An electronics box on a robot's turning column needs a cover that keeps out milling dust and comes off for service. The box's machined rim measures 230 × 160 mm outside, with 9 mm corner radii and 5 mm walls, and has four M5 threads on a 212 × 142 mm rectangle about its centre. Sealant closes the joint. The circuit board sits deep inside and needs no opening here; its cable enters through the box's wall. The cover carries only its own weight, on a box that stands upright and swings with the column. Sixty a year.

With no cable or connector to pass, the cover can be a plain plate. I cut it from DC01 sheet to the rim's own outline, 230 × 160 mm with 9 mm corners, so that no edge stands out to catch a sleeve or a cable.

Only four screws press it down, and the longer pair stands 212 mm apart. The plate itself must keep the sealant closed between them, so I use 3 mm and accept about 0.9 kg. A folded rim would stiffen thinner sheet, but it would need bends and corner gaps for a saving that a column does not notice.

The four holes are 5.5 mm, which leaves the M5 screws half a millimetre to find their threads. Black powder coat protects it.

The model, in CadQuery:

```python
"""Converter lid."""

import cadquery as cq

CLEARANCE = {5: 5.5}
CONVERTER_SIZE = (230, 160, 96)
BOX_LID = 3

length, width = CONVERTER_SIZE[:2]

result = (
    cq.Workplane("XY")
    .rect(length, width)
    .extrude(BOX_LID)
    .edges("|Z")
    .fillet(9)
    .faces(">Z")
    .workplane(origin=(0, 0, BOX_LID))
    .rarray(length - 18, width - 18, 2, 2)
    .hole(CLEARANCE[5])
)
```
